A toothed belt drives the reducer in a robot's elbow, and this is the driven pulley, in a dry, covered chamber. The belt is an HTD 5M, 12 mm wide, from a 24-tooth motor pulley; the reduction is 4 : 3. The datum is the outer face of a bearing's inner ring, against which the pulley is clamped. The 12 mm shaft ends 21.5 mm beyond it, with a key 4 mm wide that stands 1.5 mm proud between 8 and 20 mm. An end screw and washer must press on the pulley, not on the shaft. The belt's lane runs from 7.5 to 20.5 mm, and the motor pulley guards its outer side. Up to 3 mm from the datum, a fixed lip leaves a hole of only 27 mm round the shaft. Torque peaks at 3.1 N·m and speed at 4,420 rpm. Yearly need: 3,000.

A reduction of 4 : 3 from 24 teeth gives 32 teeth, about 50 mm across the tips. The toothed part is 16 mm long, with a single 54 mm rim, 1.5 mm thick, on the bearing's side. The motor pulley guards the other edge, and the open end lets the cutter run out of the grooves.

An 18 mm hub, 6 mm long, passes through the fixed lip and rests on the bearing ring. The whole is 22 mm long, 0.5 mm more than the shaft, so the end washer clamps it.

The keyway leaves only 0.95 mm at its corners in the hub, but the key lies beyond it, so the hub carries just the end screw's clamping force. The aluminium is 7075-T6. The key's pressure is modest: 3.1 N·m at 6 mm radius is 517 N, on about 1.5 × 8 mm, or 43 MPa. The blank is turned and the grooves are milled.

The part in CadQuery (millimetres):

```python
"""J3 pulley. z = 0 is the rim's face toward the bearing; the datum is the hub's end, at z = -6, and the shaft's free end points to +z."""

import math
import cadquery as cq

# HTD 5M profile
pitch, cord, groove, deep, belt, face = 5, 0.57, 3.2, 2.2, 12, 16
teeth = 32
PULLEY_OFF, RIM_HIGH, PULLEY_HUB_D = 8, 2, 18
BELT_PLAY = 1  # a drive's two pulleys have their rims on opposite sides, and the belt runs between them with this play
CHEEK_WALL = 8
bore, wide = 12, 10  # 6201 bearing
LEAD_IN = 0.5
key = 4

tip_radius = teeth * pitch / math.tau - cord
rim_thick = (face - belt - BELT_PLAY) / 2
hub = CHEEK_WALL + PULLEY_OFF - wide
keyway_top = bore / 2 + 1.8  # DIN 6885
groove_centre = tip_radius - deep + groove / 2

tip = round(tip_radius, 2)
rim_r = round(2 * tip) / 2 + RIM_HIGH
rim_edge = round(min(LEAD_IN, rim_thick / 4), 2)
hub_r, bore_r = PULLEY_HUB_D / 2, bore / 2

# (radius, z) corners of turned steps, each outer edge chamfered
outside = [
    (hub_r - LEAD_IN, -hub),
    (hub_r, -hub + LEAD_IN),
    (hub_r, 0),
    (rim_r - rim_edge, 0),
    (rim_r, rim_edge),
    (rim_r, rim_thick - rim_edge),
    (rim_r - rim_edge, rim_thick),
    (tip, rim_thick),
    (tip, face - LEAD_IN),
    (tip - LEAD_IN, face),
]
inside = [
    (bore_r + LEAD_IN, face),
    (bore_r, face - LEAD_IN),
    (bore_r, -hub + LEAD_IN),
    (bore_r + LEAD_IN, -hub),
]
blank = cq.Workplane("XZ").polyline(outside + inside).close().revolve(360, (0, 0, 0), (0, 1, 0))

grooves = (
    cq.Workplane("XY")
    .workplane(offset=rim_thick)
    .polarArray(groove_centre + 2, 0, 360, teeth)
    .slot2D(4 + groove, groove)
    .extrude(face)
)
keyway = cq.Workplane("XY").box(keyway_top, key, 60, centered=(False, True, True))

result = blank.cut(grooves).cut(keyway)
```
